Carries the three planets of a drive's first gear stage and turns the second stage's sun. Heights z are from the bronze ring that it may run against.
- Planets: 89 mm over the teeth, z = 11.5 to 29.5, on pins 60 mm from the axis. Each has a 1 mm washer and 0.25 mm of play at both faces.
- Pins have 20 mm ends.
- A separate plate, 8 mm thick, bears the pins' outer ends. Between each two planets, 66 mm out and 9 mm to either side, it has a hole for an M8 screw and one for a 10 mm pin.
- The driven sun has 18 teeth, module 2.5, shifted +0.2, and ends at z = 9.25. It must float a little. On its end lies a loose washer, 42 mm across and 1 mm thick, inside the carrier.
- All this turns in a ring gear of 200.5 mm bore. Four screw heads of the second stage stand still round the carrier's foot, up to z = 9, with 159.4 mm clear between them.
- Torque 1,320 N m, in oil. 100 a year.

Each planet pushes its pin with 1,320 / (3 × 0.06) = 7.3 kN. A pin held at one end would tilt and load the gear's edge, so the carrier is a cage: a cheek, 10 mm thick, and three pillars that hold the outer plate.

It is one piece of quenched and tempered 42CrMo4, turned to 156 mm outside with a 100 mm hollow, and milled out for the planets with 1.5 mm round their teeth. The outside leaves 8 mm of steel beyond the pin holes, and 1.7 mm of air to the second stage's screw heads.

The pillars are 20.5 mm high, which gives the planets their washers and play. Their ends are tapped M8 and drilled for the pins. Smaller holes behind let the pins be driven out again.

The sun's own teeth serve as its spline. The cheek is broached to take them loosely, so the sun can float. Over 9 mm of length the flanks bear about 85 MPa if all 18 share.

The model, in FreeCAD:

```python
"""Planet carrier. The input stage's; it drives the output sun.

Here z runs against the brief's heights: the bronze ring's face is at z = -77.5, and the planets lie below it.
"""

import math
import FreeCAD as App
import Part
from FreeCAD import Vector

JIG_HOLE_D = 9
DOWEL_D = 10
MODULE = 2.5
SUN_TEETH = (14, 18)
PLANET_TEETH = (34, 32)
PLANETS = (3, 4)
PLANET_STARTS = (0, 45)
PRESSURE_ANGLE = 20
SUN_SHIFT = 0.2
BACKLASH = 0.15
PLANET_BS = (18, 46)
PIN_DS = (20, 25)
THRUST_T = 1
END_PLAY = 0.25
SUN_WASHER = (25, 42)
CAGE_DS = (156, 196)
CUP_DS = (100, 132)
CHEEK_TS = (10, 14)
HOLDER_TS = (8, 10)
PILLAR_WS = (56, 68)
POCKET_GAP = 1.5
HOLDER_SCREWS = (8, 10)
HOLDER_SCREW_ATS = ((66, 9), (87, 11))
PILLAR_THREADS = (15, 18)
PILLAR_DOWEL_SUNK = 13
MAIN_WS = (-2, 22)
MAIN_SHIM_T = 2
ORBITS = [MODULE * (s + p) / 2 for s, p in zip(SUN_TEETH, PLANET_TEETH)]
SIDE_GAP = THRUST_T + END_PLAY
SPINDLE_W0 = MAIN_WS[0] - MAIN_SHIM_T
METRIC = {8: (1.25, 9, 13, 5.3, 6.8, 13, 6), 10: (1.5, 11, 16, 6.4, 8.4, 16, 8), 12: (1.75, 13.5, 18, 7.5, 10.8, 18, 10),
          14: (2, 15.5, 21, 8.8, 12.8, 21, 12), 20: (2.5, 22, 30, 12.5, 18, 30, 17), 24: (3, 26, 36, 15, 21.5, 36, 19)}
UP = Vector(0, 0, 1)


def polar(r, angle, centre=(0, 0)):
    return centre[0] + r * math.cos(math.radians(angle)), centre[1] + r * math.sin(math.radians(angle))


def circle_of(pcd, count, start=0):
    return [polar(pcd / 2, start + 360 * k / count) for k in range(count)]


def cage_faces(stage, back):
    """A planet carrier along z: its holder's outer face, its pillars' ends, and both faces of its cheek."""
    cheek = back - CHEEK_TS[stage]
    ends = cheek - PLANET_BS[stage] - 2 * SIDE_GAP
    return ends - HOLDER_TS[stage], ends, cheek, back


CAGE_WS = cage_faces(0, cage_faces(1, SPINDLE_W0)[0] - SIDE_GAP), cage_faces(1, SPINDLE_W0)


def tooth_flank(module, teeth, shift, thinner, root, tip):
    """Radius and half angle of an involute tooth at the foot, the middle and the top of its flank."""
    pressure, r = math.radians(PRESSURE_ANGLE), module * teeth / 2
    base = r * math.cos(pressure)
    involute = lambda angle: math.tan(angle) - angle
    half = (module * (math.pi / 2 + 2 * shift * math.tan(pressure)) - thinner) / (2 * r) + involute(pressure)
    foot, top = max(base, r - root * module), r + tip * module
    return [(at, math.degrees(half - involute(math.acos(base / at)))) for at in (foot, 0.58 * foot + 0.42 * top, top)]


def gear_outline(module, teeth, shift, thinner, root, tip):
    """Involute teeth, the first on the x axis; root and tip in modules from the pitch circle."""
    flank, edges = tooth_flank(module, teeth, shift, thinner, root, tip), []
    floor = flank[0][0]
    for k in range(teeth):
        at, step = 360 * k / teeth, 360 / teeth
        rise, fall = [polar(r, at - a) for r, a in flank], [polar(r, at + a) for r, a in flank]
        gap = [polar(floor, at + a) for a in (flank[0][1], step / 2, step - flank[0][1])]
        for arc in (rise, (rise[2], polar(flank[2][0], at), fall[2]), fall[::-1], gap):
            edges.append(Part.Arc(*[Vector(x, y, 0) for x, y in arc]).toShape())
    return Part.Face(Part.Wire(edges))


def tapped_hole(d, depth, mouth):
    """A blind tapped hole, from its mouth up: the thread, then three pitches of core hole."""
    pitch = METRIC[d][0]
    thread = Part.makeCylinder(d / 2, depth, mouth)
    return thread.fuse(Part.makeCylinder((d - pitch) / 2, depth + 3 * pitch, mouth))


PIN_SPOTS = [circle_of(2 * orbit, count, start) for orbit, count, start in zip(ORBITS, PLANETS, PLANET_STARTS)]
PILLAR_ANGLES = [[start + 360 * (k + 0.5) / count for k in range(count)] for count, start in zip(PLANETS, PLANET_STARTS)]


def tip_radius(teeth, shift):
    return MODULE * (teeth / 2 + 1 + shift)


def carrier_spline():
    return gear_outline(MODULE, SUN_TEETH[1], SUN_SHIFT, BACKLASH - 0.08, 0.5, 1.25 + SUN_SHIFT)


def pocket_radius(stage):
    return tip_radius(PLANET_TEETH[stage], -SUN_SHIFT) + POCKET_GAP


def windows(stage):
    """What is cut from a carrier's rim for its planets."""
    _, ends, cheek, _ = CAGE_WS[stage]
    height = cheek - ends
    rim = Part.makeCylinder(CAGE_DS[stage] / 2 + POCKET_GAP, height, Vector(0, 0, ends))
    for angle in PILLAR_ANGLES[stage]:
        pillar = Part.makeBox(CAGE_DS[stage], PILLAR_WS[stage], height, Vector(0, -PILLAR_WS[stage] / 2, ends))
        rim = rim.cut(pillar.rotated(Vector(0, 0, 0), UP, angle))
    pockets = [Part.makeCylinder(pocket_radius(stage), height, Vector(x, y, ends)) for x, y in PIN_SPOTS[stage]]
    return rim.multiFuse(pockets).removeSplitter()


def pillar_spots(stage, side):
    """In each pillar, the place of the holder's screw (1) or of its dowel (-1)."""
    out, aside = HOLDER_SCREW_ATS[stage]
    return [polar(side * aside, angle + 90, polar(out, angle)) for angle in PILLAR_ANGLES[stage]]


def cage_section(stage):
    """A cup, its rim chamfered at the back."""
    _, ends, cheek, back = CAGE_WS[stage]
    cup, rim, bore = CUP_DS[stage] / 2, CAGE_DS[stage] / 2, SUN_WASHER[1] / 2
    points = [(cup, cheek), (cup, ends), (rim, ends), (rim, back - 1), (rim - 1, back), (bore, back), (bore, cheek)]
    return Part.Face(Part.makePolygon([Vector(r, 0, z) for r, z in points + points[:1]]))


def cage(stage):
    """A cheek with a pillar between each two planets; the holder is screwed and pinned to the pillars' ends, and the pins can be driven out from behind."""
    _, ends, _, back = CAGE_WS[stage]
    through = back - ends + 2
    body = cage_section(stage).revolve(Vector(0, 0, 0), UP, 360)
    body = body.cut(windows(stage))
    for x, y in PIN_SPOTS[stage]:
        body = body.cut(Part.makeCylinder(PIN_DS[stage] / 2, through, Vector(x, y, ends - 1)))
    for x, y in pillar_spots(stage, 1):
        body = body.cut(tapped_hole(HOLDER_SCREWS[stage], PILLAR_THREADS[stage], Vector(x, y, ends)))
    for x, y in pillar_spots(stage, -1):
        body = body.cut(Part.makeCylinder(DOWEL_D / 2, PILLAR_DOWEL_SUNK, Vector(x, y, ends)))
        body = body.cut(Part.makeCylinder(JIG_HOLE_D / 2, through, Vector(x, y, ends - 1)))
    return body.removeSplitter()


spline = carrier_spline().extrude(Vector(0, 0, CAGE_WS[0][0]))
carrier = cage(0).cut(spline).removeSplitter()

result = carrier
Part.show(result)
```
